The wrist of a robot tilts ±115° in a fork. A pulley carries it on one side; on the other, this part is its pivot.

- Datum: the wrist's side face. The wall there is 7 mm aluminium with a Ø22 hole on the tilt axis.
- The fork's ball bearing, 40 × 52 × 7, sits 6 to 13 mm out from that face.
- The wrist is already between the fork's arms when this part goes in, from outside.
- It also takes up the side play of both wrist bearings, with a 1 mm ring chosen at assembly.
- Two cables, 3 and 4 mm thick, enter the wrist along the axis, through a plastic bush with a 15 mm bore and 1 mm wall.
- Radial load about 0.5 kN.
- A cover's inside lies 41 mm outside the face, and the cables must bend beneath it.
- 150 a year.

Half a kilonewton is little for a Ø40 journal, so cables and access set the shape, and 6061 is strong enough. Pilot and journal are turned in one chucking, which keeps the bearing true to the wrist.

A Ø22 pilot, 3 mm long, enters the wrist wall. The Ø40 journal follows for 14 mm: 13 to the bearing's outer face and 1 for the selected ring. A Ø43 flange, 5 mm thick, then presses through that ring on the bearing's inner race and sets the play. Since flange and screws are all outside, the part goes in last.

The Ø17 bore takes the cable bush. Six M4 screws on a Ø31 circle fit between bore and journal. Their heads sink 5.5 mm into the flange end, clear of the cables. Overall the part ends 19 mm outside the wrist, leaving room under the cover for the cables to bend.

The part in FreeCAD (millimetres):

```python
"""Trunnion."""

import math
import FreeCAD as App
import Part
from FreeCAD import Vector


def polar(radius, angle, centre=(0, 0)):
    return centre[0] + radius * math.cos(math.radians(angle)), centre[1] + radius * math.sin(math.radians(angle))


def heading(a, b):
    return math.degrees(math.atan2(b[1] - a[1], b[0] - a[0]))


def circle_of(diameter, count, start=0, centre=(0, 0)):
    return [polar(diameter / 2, start + k * 360 / count, centre) for k in range(count)]


FIT = 0.02  # off a shaft or spigot that slides into a reamed or bored seat
LEAD = 0.5  # lead-in chamfer
CLEARANCE = {3: 3.4, 4: 4.5, 5: 5.5, 6: 6.6, 8: 9, 10: 11, 12: 13.5, 16: 17.5}
COUNTERBORE = {3: 6.5, 4: 7.5, 5: 9.5, 6: 11, 8: 14.5, 10: 17.5}
B6808 = (40, 52, 7)
SHIM_T = 1
FORK_OUT = 46
WRIST_HALF = 33
TRUNNION_SCREWS, TRUNNION_PILOT, TRUNNION_BORE, TRUNNION_SEAT = circle_of(31, 6, 30), 22, 17, 13.5


def turn_at(a, b, c):
    return (heading(b, c) - heading(a, b) + 180) % 360 - 180


def counterbored(points, z, m, sunk, depth):
    """Cutters for counterbored screw holes that go down from a level face at z."""
    cutters = []
    for x, y in points:
        cutters.append(Part.makeCylinder(COUNTERBORE[m] / 2, sunk, Vector(x, y, z - sunk)))
        cutters.append(Part.makeCylinder(CLEARANCE[m] / 2, depth, Vector(x, y, z - depth)))
    return cutters


def stepped(outside, inside=(), lead=LEAD):
    """Half the section of a turned piece, from steps (diameter, from z, to z) outside and inside, with its sharp corners chamfered."""
    low, high = outside[0][1], outside[-1][2]
    points = [(d / 2, z) for d, a, b in outside for z in (a, b)] + [(d / 2, z) for d, a, b in (inside or [(0, low, high)])[::-1] for z in (b, a)]
    profile = []
    for a, b, c in zip(points[-1:] + points[:-1], points, points[1:] + points[:1]):
        sharp = b[0] and turn_at(a, b, c) > 0 and min(math.dist(a, b), math.dist(b, c)) > 2.2 * lead
        profile += [polar(lead, heading(b, a), b), polar(lead, heading(b, c), b)] if sharp else [b]
    return profile


def turned_from(profile):
    """Revolves a section about z."""
    points = [Vector(r, 0, z) for r, z in profile]
    face = Part.Face(Part.makePolygon(points + points[:1]))
    return face.revolve(Vector(0, 0, 0), Vector(0, 0, 1), 360)


JOURNAL = FORK_OUT - WRIST_HALF  # a trunnion's z = 0 lies on the wrist body
TRUNNION_L = JOURNAL + SHIM_T + 5  # a shim under its flange, picked at assembly, sets the play of both bearings
TRUNNION_STEP = (TRUNNION_PILOT - FIT, -3, 0)
TRUNNION = stepped([TRUNNION_STEP, (B6808[0] - FIT, 0, JOURNAL + SHIM_T), (43, JOURNAL + SHIM_T, TRUNNION_L)], [(TRUNNION_BORE, -3, TRUNNION_L)])

trunnion = turned_from(TRUNNION)
trunnion = trunnion.cut(counterbored(TRUNNION_SCREWS, TRUNNION_L, 4, TRUNNION_L - TRUNNION_SEAT, TRUNNION_L)).removeSplitter()

result = trunnion
Part.show(result)
```
